Operators open the wire feeder on a robot's elbow at every change of wire, often with gloves on, and want to see the drive rolls while it is shut. The door closes a case 218 mm long whose section, from the hinge line on the roof, runs 52 mm level, drops over a 20 × 20 mm slope and goes straight down to the floor, 166 mm below the roof. Two hinges take M4 screws 15 mm from the hinge line, at ±64 and ±82 mm from the middle of the length. A snap-in latch for a 22 × 36 mm hole in 1.5 mm sheet must sit in the middle, 118 mm below the roof. Its bolt snaps behind the case's sill, which rises 22 mm from the floor's underside, just inside the door. Four 30 mm rolls turn 28 mm either side of the middle, 57 and 87 mm below the roof. Any window gets a clear pane of 1.5 mm polycarbonate, glued on inside with a lap of 5 mm all round, which keeps fingers off the rolls and the live wire. The firm builds 400 feeders a year.

The latch asks for 1.5 mm sheet, so the door is DC01 of that thickness. It follows roof, slope and side in one piece, with two bends of 45° that also stiffen it. A turret press punches the openings and forms the beads with standard tools.

Two windows, each 72 × 66 mm, show the rolls on either side of a 26 mm strip in the middle. Their lower inner corners are cut away at a slant, because the latch's hole reaches up between them.

Below the windows the side is flat. Two beads, 72 mm long and pressed inward by 2 mm, stiffen it left and right of the latch, where people push. The lower edge ends 4 mm above the floor's underside.

The ends have no return flanges: the door simply shuts on the case's end walls. That saves a flange on each of three faces at either end, and the corners between them, but leaves bare edges and no seal against fine dust.

The part in build123d (millimetres):

```python
"""Feeder door. It has no return flanges at its ends, and shuts on the frame's walls instead. The hinge line is at x = 20, the roof at z = 272 and the middle of the length at y = 151"""

import math
from collections import namedtuple
from build123d import *

LEAD_IN = 0.5  # chamfer at the mouth of a seat
DRILL_POINT = 140
CLEARANCE = {3: 3.4, 4: 4.5, 5: 5.5, 6: 6.6, 8: 9, 10: 11, 12: 13.5, 16: 18}
COUNTERBORE = {3: 6.5, 4: 8, 5: 10, 6: 11, 8: 15, 10: 18, 12: 20, 16: 28}
CUT = Mode.SUBTRACT


def left(x, y=0, z=0):
    """A face that looks along +x; a spot on it is (y, z)."""
    return Plane((x, y, z), x_dir=(0, 1, 0), z_dir=(1, 0, 0))


def front(y, x=0, z=0):
    """A face that looks along -y; a spot on it is (x, z)."""
    return Plane((x, y, z), x_dir=(1, 0, 0), z_dir=(0, -1, 0))


def top(z, x=0, y=0):
    """A face that looks up; a spot on it is (x, y)."""
    return Plane((x, y, z), x_dir=(1, 0, 0), z_dir=(0, 0, 1))


def grid(u, v):
    """The four corners of a rectangle about the origin."""
    return [(-u / 2, -v / 2), (u / 2, -v / 2), (u / 2, v / 2), (-u / 2, v / 2)]


def outline(corners, plane=Plane.XY, inset=0.0):
    """A sketch through corners (u, v) or (u, v, radius) on a plane, drawn in by inset."""
    points = [Vector(c[0], c[1]) for c in corners]
    turning = math.copysign(1, sum(a.cross(b).Z for a, b in zip(points, points[1:] + points[:1])))
    bends = []
    for k, here in enumerate(points):
        into, out = (here - points[k - 1]).normalized(), (points[(k + 1) % len(points)] - here).normalized()
        half = math.atan2(into.cross(out).Z, into.dot(out)) / 2
        inward = Vector(-into.Y - out.Y, into.X + out.X).normalized()
        here = here + inward * (turning * inset / math.cos(half))
        r = corners[k][2] if len(corners[k]) > 2 else 0
        r = r and max(r - inset * turning * math.copysign(1, half), min(r, 3))
        reach = r * abs(math.tan(half))
        bends.append((here - into * reach, here + inward * math.copysign(r / math.cos(half) - r, half), here + out * reach))
    edges = []
    for (start, middle, end), following in zip(bends, bends[1:] + bends[:1]):
        if (end - start).length > 1e-6:
            edges.append(Edge.make_three_point_arc(start, middle, end))
        if (following[0] - end).length > 1e-6:
            edges.append(Edge.make_line(end, following[0]))
    face = Face(Wire(edges))
    return plane * (face if face.normal_at().Z > 0 else -face)


def lathed(profile, plane=Plane.XY):
    """A profile of (diameter, z) or (diameter, z, radius), revolved about the plane's normal."""
    with BuildPart() as turned:
        revolve(outline([(p[0] / 2, *p[1:]) for p in profile], Plane.XZ), Axis.Z)
    return turned.part.moved(Location(plane))


Holes = namedtuple("Holes", "plane spots d depth thread length pitch sunk_d sunk reamed through", defaults=(0, 0, 0, 0, 0, False, False))
Seat = namedtuple("Seat", "plane d depth fit", defaults=(False,))
Notch = namedtuple("Notch", "plane length depth width")  # milled from a plane's origin along its x, with round ends


def passing(plane, spots, size, depth, sunk=0):
    """Clearance holes through a wall, counterbored by sunk."""
    return Holes(plane, spots, CLEARANCE[size], depth, sunk_d=COUNTERBORE[size] * bool(sunk), sunk=sunk, through=True)


def places(holes):
    return [Location(holes.plane) * Pos(u, v) for u, v in holes.spots]


def machined(*features):
    """What the drills, taps, slot mills and boring tools take out."""
    solids = []
    for f in features:
        if isinstance(f, Seat):
            mouth = [(f.d + 2 * LEAD_IN, 0), (f.d, -LEAD_IN)] if f.fit else [(f.d, 0)]
            solids.append(lathed([(0, 0), *mouth, (f.d, -f.depth), (0, -f.depth)], f.plane))
            continue
        if isinstance(f, Notch):
            with BuildSketch(f.plane) as slot:
                SlotCenterPoint((f.length / 2, 0), (0, 0), f.width)
            solids.append(Solid.extrude(slot.sketch.face(), f.plane.z_dir * -f.depth))
            continue
        steps = [(f.thread, 0), (f.thread, -f.length)] if f.thread else [(f.sunk_d, 0), (f.sunk_d, -f.sunk), (f.d, -f.sunk)] if f.sunk else [(f.d, 0)]
        if f.thread and not f.through:
            steps.append((f.d, -f.length))
        if not (f.thread and f.through):
            steps.append((f.d, -f.depth))
        point = 0 if f.through else f.d / 2 / math.tan(math.radians(DRILL_POINT / 2))
        bit = lathed([(0, 0), *steps, (0, -f.depth - point)])
        solids += [bit.moved(place) for place in places(f)]
    return solids


def strip(path, thickness, radius, plane):
    """The section of a bent sheet: path runs along one face, and the metal lies to its left."""
    points = [Vector(*p) for p in path]
    ways = [(b - a).normalized() for a, b in zip(points, points[1:])]
    near, far = [], []
    for here, into, out in zip(points, ways[:1] + ways, ways + ways[-1:]):
        turn = math.atan2(into.cross(out).Z, into.dot(out))
        across = here + Vector(-into.Y - out.Y, into.X + out.X).normalized() * (thickness / math.cos(turn / 2))
        bent = abs(turn) > 1e-6
        near.append((here.X, here.Y, bent * (radius + thickness * (turn > 0))))
        far.append((across.X, across.Y, bent * (radius + thickness * (turn < 0))))
    return outline(near + far[::-1], plane)


SHEET, SHEET_BEND = 1.5, 1.5
FEEDER_X, FEEDER_Y, FEEDER_Z, FEEDER_CUT = (-52, 118), (42, 260), (106, 272), 20
HINGE_X, HINGE_Y = 20, (78, 224)
DOOR_WINDOW = [(66, 164, 8), (112, 164, 10), (138, 190, 10), (138, 230, 8), (66, 230, 8)]
DOOR_MIDDLE = sum(FEEDER_Y) / 2


def feeder_section():
    """The outside of the case, as corners (x, z), from the door's lower edge over the top."""
    (x0, x1), (z0, z1) = FEEDER_X, FEEDER_Z
    return [(x0, z0), (x0, z1 - FEEDER_CUT), (x0 + FEEDER_CUT, z1), (x1 - FEEDER_CUT, z1), (x1, z1 - FEEDER_CUT), (x1, z0)]


HINGE_SPOTS = [(15, -9), (15, 9)]
HINGE_HOLES, DOOR_HOLES = (passing(top(FEEDER_Z[1]), [(HINGE_X + way * u, y + v) for y in HINGE_Y for u, v in HINGE_SPOTS], 4, SHEET) for way in (1, -1))
LATCH_AT, LATCH_HOLE = (DOOR_MIDDLE, 154), (22, 36)
BEAD, BEAD_SPOTS = (68, 4, 2), [(DOOR_MIDDLE + way * 54, 145) for way in (-1, 1)]


def door_windows():
    return [DOOR_WINDOW, [(2 * DOOR_MIDDLE - y, *rest) for y, *rest in DOOR_WINDOW]]


(y0, y1), x0 = FEEDER_Y, FEEDER_X[0]
length, width, depth = BEAD
path = [(HINGE_X - 1, FEEDER_Z[1]), *feeder_section()[2:0:-1], (x0, FEEDER_Z[0] + 4)]
with BuildPart() as door:
    extrude(strip(path, SHEET, SHEET_BEND, front(y1)), y1 - y0)
    for window in door_windows():
        extrude(outline(window, left(x0)), SHEET, mode=CUT)
    extrude(outline(grid(*LATCH_HOLE), left(x0, *LATCH_AT)), SHEET, mode=CUT)
    for lift, mode in ((SHEET, Mode.ADD), (0, CUT)):
        with BuildSketch(left(x0 + lift)):
            with Locations(BEAD_SPOTS):
                SlotOverall(length + 2 * depth, width + 2 * depth)
        extrude(amount=depth, taper=45, mode=mode)
    add(machined(DOOR_HOLES), mode=CUT)

result = door.part
```
